Solder wire of 0.8 mm reaches a soldering iron inside a 2 mm plastic liner. A stiff tube has to carry the liner over its last stretch and hold the nozzle in place.

- At the lower end a brass nozzle is brazed on. It is 6 across, with a spigot 3.9 in diameter and 3.5 long that enters the tube.
- From the nozzle's shoulder the upper end lies 56.7 further along the nozzle's axis and 88.7 to one side. There it points at right angles to that axis.
- The upper end is held in a clamp 13 long, with a 6.1 bore and an M3 set screw.
- The liner must slide through by hand when it is replaced.
- The lower end works beside a tip at 350 °C, among flux and solder splashes.
- 200 a year.

Solder hardly wets stainless steel, and 304 stands the heat beside the tip, so splashes can be picked off. I take 6 x 1 tube: it fits the clamp, and its 4 mm bore takes the nozzle's spigot and leaves the 2 mm liner plenty of room to slide.

It is bent in one plane, so it needs no turning between bends. A first straight of 5 covers the spigot. Then come 32 degrees at a radius of 15, a straight of 10, and 58 degrees at a radius of 75, which together make the right angle. The tighter radius is 2.5 times the tube's diameter, still within reach of an ordinary mandrel bender. The bender can't grip a straight of only 5, so that end is left longer and cut to length after bending.

The last straight is 17.5 long. The clamp takes 13 of it, and the remaining 4.5 let the fitter draw the tube a little further up through the clamp, and the nozzle with it, before he tightens the screw.

The model, in build123d:

```python
"""Solder tube."""

from build123d import *

RIGHT = (1, 0, 0)
BACK = (0, 1, 0)
CUT = Mode.SUBTRACT
SOLDER_TUBE_D, SOLDER_TUBE_WALL, SOLDER_TUBE_PATH = 6, 1, [5, (32, 15, 0), 10, (58, 75, 0), 17.5]


def bent_line(steps):
    """A line from the origin along x: straights, and (angle, radius, turn) bends. They go toward y until a turn about the line swings them round."""
    with BuildLine() as line:
        end, heading, toward = Vector(0, 0, 0), Vector(RIGHT), Vector(BACK)
        for step in steps:
            if isinstance(step, tuple):
                angle, radius, turn = step
                toward = toward.rotate(Axis((0, 0, 0), heading), turn)
                swung = [toward.rotate(Axis((0, 0, 0), heading.cross(toward)), angle * share) for share in (0, 0.5, 1)]
                run = ThreePointArc(*(end + (toward - spoke) * radius for spoke in swung))
                toward = swung[-1]
            else:
                run = Line(end, end + heading * step)
            end, heading = run @ 1, run % 1
    return line.wire()


d = SOLDER_TUBE_D
wall = SOLDER_TUBE_WALL
steps = SOLDER_TUBE_PATH

with BuildPart() as tube:
    with BuildSketch(Plane.YZ) as section:
        Circle(d / 2)
        Circle(d / 2 - wall, mode=CUT)
    sweep(section.sketch, bent_line(steps))

result = tube.part
```
